An operator's console needs a wall that runs round its screen box; front plate and rear cover will be cut to your outline. Datum: desk surface z = 0, desk centre x = 0, depth from the back of the 2 mm front plate.

The desk is 560 mm wide with 20 mm corner radii. A panel PC has a bezel of 470 x 320, centred at x = -35, z = 193, and reaches 58 mm behind the plate; it weighs 6.6 kg. A strip of controls, 62 x 286, is centred at x = 240, z = 220, with contacts 44 mm deep. Cables rise through a 70 mm hole in the desk at x = 0, depth 80, and need space to bend behind the PC.

It stands fast on the steel desk, welded to it and to the front plate. Four 16 mm studs on that plate, at x = -266 and 266, z = 14 and 354, take the cover's screws. People lean on it, and sawdust must stay out. 40 a year.

Bezel and controls together reach from x = -270 to 271, so the full desk width of 560 mm holds them with 9 mm to spare. A height of 368 mm leaves 15 mm above the bezel and 5 mm above the controls' strip. The corners repeat the desk's 20 mm radius.

The wall is 148 mm deep. That leaves 90 mm behind the PC, enough for plugs and for cables to turn upward.

One strip of 2 mm DC01 is laser-cut, rolled round four corners and closed by a single weld. I put that seam underneath, where nobody sees it, and clear of the 70 mm cable hole that matches the one in the desk. At 40 a year, a rolled strip needs no tool of its own.

The rear edge stays open for the cover and is broken 0.3 mm, since hands reach past it to the wiring. The box is powder-coated with the console.

The model, in build123d:

```python
"""Screen housing. Its origin is the middle of the box, 184 mm above the desk, at the back of the front plate: y points up, z to the rear, and x against the brief's x."""

from build123d import *

SHEET = 2  # cladding and covers
EDGE_BREAK = 0.3  # on the cut edges of cladding, doors and console
CONSOLE_R = 20
COLUMN_Y = -788
HOUSING = (560, 368, 150)
HOUSING_FRONT = -860
CONSOLE_WAY, CONSOLE_WAY_Y = 70, COLUMN_Y + 10  # cable holes through desk and housing
FRONT = (0, -1, 0)
HIGH = (Align.CENTER, Align.CENTER, Align.MAX)


def facing(point, way):
    return Location(Plane(origin=point, z_dir=way))


def about(size, middle=0):
    return middle - size / 2, middle + size / 2


def block(x, y, z, mode=Mode.ADD):
    with Locations((min(x), min(y), min(z))):
        Box(*(abs(b - a) for a, b in (x, y, z)), align=(Align.MIN,) * 3, mode=mode)


def drill(points, way, d, depth):
    """Holes in a face that looks toward way."""
    with Locations(*[facing(p, way) for p in points]):
        Cylinder(d / 2, depth, align=HIGH, mode=Mode.SUBTRACT)


def rounded(plane, w, h, radius, at=(0, 0)):
    with BuildSketch(plane) as sketch:
        with Locations(at):
            RectangleRounded(w, h, radius)
    return sketch.sketch


def console_outline(size, inset=0):
    return rounded(Plane.XY, size[0] - 2 * inset, size[1] - 2 * inset, CONSOLE_R - inset)


def console_rim(size):
    """The sides of a box: a strip rolled round four corners. The 0.5 mm gap underneath is its seam, which is welded shut."""
    w, d, deep = size
    with BuildPart() as rim:
        extrude(console_outline(size), amount=deep - SHEET)
        extrude(console_outline(size, SHEET), amount=deep - SHEET, mode=Mode.SUBTRACT)
        chamfer(rim.edges().group_by(Axis.Z)[-1], EDGE_BREAK)
        block(about(0.5, w / 4), (-d / 2, SHEET - d / 2), (0, deep), Mode.SUBTRACT)
    return rim.part


with BuildPart() as housing:
    add(console_rim(HOUSING))
    drill([(0, -HOUSING[1] / 2, CONSOLE_WAY_Y - HOUSING_FRONT - SHEET)], FRONT, CONSOLE_WAY, SHEET)

result = housing.part
```
